Where a camera fork rolls endlessly on the head of a pipe crawler, this part closes the joint against water at 1 bar outside and dry gas at 0.3 bar inside, and holds the roll bearings in place. From the head's front face, the bearings' outer ring lies 1.5 mm deep in a 32 mm bore, and a face O-ring round the bore reaches 39.2 mm across; the spindle has a ground 22 mm track up to 8 mm out, then a flange 40 mm across and 3.5 thick, against the fork's rear face at 11.5 mm. Lamp openings begin 35 mm from the axis, the spindle turns at 8 rpm in grit and sewage, and 200 are made a year.

One ring can carry the seals and clamp the bearings, so I turn it from 6061-T6, drill it and anodise it black.

A pilot 1.5 mm long enters the 32 mm bore with 0.02 mm of play. It centres the seals on the spindle and backs the outer bearing ring. As drawn it only meets that ring and doesn't clamp it: each of the two bearings may be 0.12 mm narrow, which leaves up to 0.24 mm of play. Measure that gap before the collar is screwed down, and fill it with shim rings of 28 × 32 mm.

Two pressure seals, 22 × 30 × 4, sit back to back in a pocket 8.2 mm deep. One faces the water and the other the gas. A 0.8 mm lip at the pocket's floor keeps them off the bearing.

The front is recessed to 41 mm across, so the spindle's flange turns inside it with 0.5 mm all round and 0.5 behind. That narrow, bent gap keeps coarse grit from the seals.

The outside is 56 mm across and 11 long, 0.5 short of the fork. Three sunk M2.5 screws on a 24 mm radius stand outside the O-ring.

CAD program (build123d, mm):

```python
"""Collar. Carries the roll seals and backs the roll bearings; it bears on the head's front face at z = 0, and +z points to the fork."""

from functools import cache
from math import cos, radians, sin
from build123d import *

UP = (0, 0, 1)
LEAD_IN = 0.3
SLIP = 0.02  # play of the pilot in the head's bore
CLEARANCE = {1.6: 1.8, 2: 2.4, 2.5: 2.9, 3: 3.4, 4: 4.5}  # ISO 273 medium
CAP_HEAD = {1.6: (3, 1.5), 2: (3.8, 1.5), 2.5: (4.5, 2), 3: (5.5, 2.5)}  # ISO 4762: head, key
ROLL_BEARING = (20, 32, 7, 23.8)  # 6804
ROLL_SEAL = (22, 30, 4)
COLLAR_D = 56
COLLAR_T = 11
COLLAR_PILOT = 1.5
COLLAR_SCREW_R = 24
COLLAR_FLOOR = 0.8
SPINDLE_FLANGE_D = 40
SPINDLE_FLANGE_T = 3.5


def circle_of(radius, count, first=0):
    return [(radius * cos(radians(first + 360 * k / count)), radius * sin(radians(first + 360 * k / count))) for k in range(count)]


def section(*corners):
    """The half section of a turned piece, from corners (diameter, z) or (diameter, z, chamfer)."""
    spots, points = [Vector(c[0] / 2, c[1]) for c in corners], []
    for k, (corner, spot) in enumerate(zip(corners, spots)):
        beside = (spots[k - 1], spots[(k + 1) % len(spots)])
        points += [spot + (other - spot).normalized() * corner[2] for other in beside] if len(corner) > 2 else [spot]
    with BuildSketch(Plane.XZ) as half:
        Polygon(*points, align=None)
    return half.sketch


@cache
def cutter(*corners):
    """What a hole takes out: corners (diameter, depth) from its mouth to its floor."""
    with BuildPart() as tool:
        revolve(section((0, 0), *[(d, -depth) for d, depth in corners], (0, -corners[-1][1])), Axis.Z)
    return tool.part


def counterbored(d, sunk, depth):
    wide = CAP_HEAD[d][0] + 0.5
    return cutter((wide, 0), (wide, sunk), (CLEARANCE[d], sunk), (CLEARANCE[d], depth))


def holes(tool, facing, points):
    """Sinks a hole feature into a face that looks toward facing, at each point."""
    with Locations(*[Plane(origin=p, z_dir=facing) for p in points]):
        add(tool, mode=Mode.SUBTRACT)


recess, floor = COLLAR_T - SPINDLE_FLANGE_T, COLLAR_FLOOR - COLLAR_PILOT
with BuildPart() as collar:
    revolve(section((ROLL_BEARING[1] - 5, -COLLAR_PILOT), (ROLL_BEARING[1] - SLIP, -COLLAR_PILOT, LEAD_IN), (ROLL_BEARING[1] - SLIP, 0), (COLLAR_D, 0), (COLLAR_D, COLLAR_T, 0.5), (SPINDLE_FLANGE_D + 1, COLLAR_T), (SPINDLE_FLANGE_D + 1, recess),
                    (ROLL_SEAL[1], recess, 0.5), (ROLL_SEAL[1], floor), (ROLL_BEARING[1] - 5, floor)), Axis.Z)
    holes(counterbored(2.5, COLLAR_T - 4.5, COLLAR_T), UP, [(u, v, COLLAR_T) for u, v in circle_of(COLLAR_SCREW_R, 3, 30)])

result = collar.part
```
